- Closes the drilled end of the oxygen gallery in a gas distributor; it comes out only for cleaning.
- Datum: the machined face round the hole; outward is positive.
- Hole: M12 × 1, 8 mm of full thread, 10 mm deep, flat-bottomed.
- Seal: a flat copper ring, 12.2 mm inside, 16 mm outside, 1.5 mm thick, lying on the face.
- Beside it, 24 mm away axis to axis, is the fuel gallery's plug, 18.6 mm across along this plug's head.
- Oxygen at 6 bar; no oil or grease.
- One for each machine, 3,000 a year.

This is a solid screw plug with a face seal. The most the gas can push on is the ring's 16 mm circle: 0.6 × 201 = 121 N. An M12 thread 6.5 mm long holds that easily and stays clear of the hole's floor.

C360 is safe with oxygen, and hexagon bar gives the head for nothing, so the plug is turned complete. A relief under the head, 10.5 mm across, lets the thread run out, so the head comes down square on the ring.

The hexagon is 22 mm across flats. It covers the 16 mm ring all round, and at 12.7 mm to its corners it passes the neighbouring plug with 2 mm to spare. The head is 13.5 mm long, chamfered at both ends.

The part in CadQuery (millimetres):

```python
"""Oxygen cap."""

import math
import cadquery as cq

SEAL_T = 1.5
CAP_THREAD = [(0, -7), (5.3, -7), (6, -6.3), (6, -0.5), (5.25, -0.5), (5.25, SEAL_T)]
OXYGEN_CAP, OXYGEN_CAP_HEX = [*CAP_THREAD, (11, SEAL_T), (12.75, 2.5), (12.75, 14), (11, 15), (0, 15)], 22

hexagon = (
    cq.Workplane("XY", origin=(0, 0, -7))
    .polygon(6, OXYGEN_CAP_HEX / math.cos(math.radians(30)))
    .extrude(22)
)

result = (
    cq.Workplane("XZ")
    .polyline(OXYGEN_CAP)
    .close()
    .revolve(360, (0, 0), (0, 1))
    .intersect(hexagon)
)
```
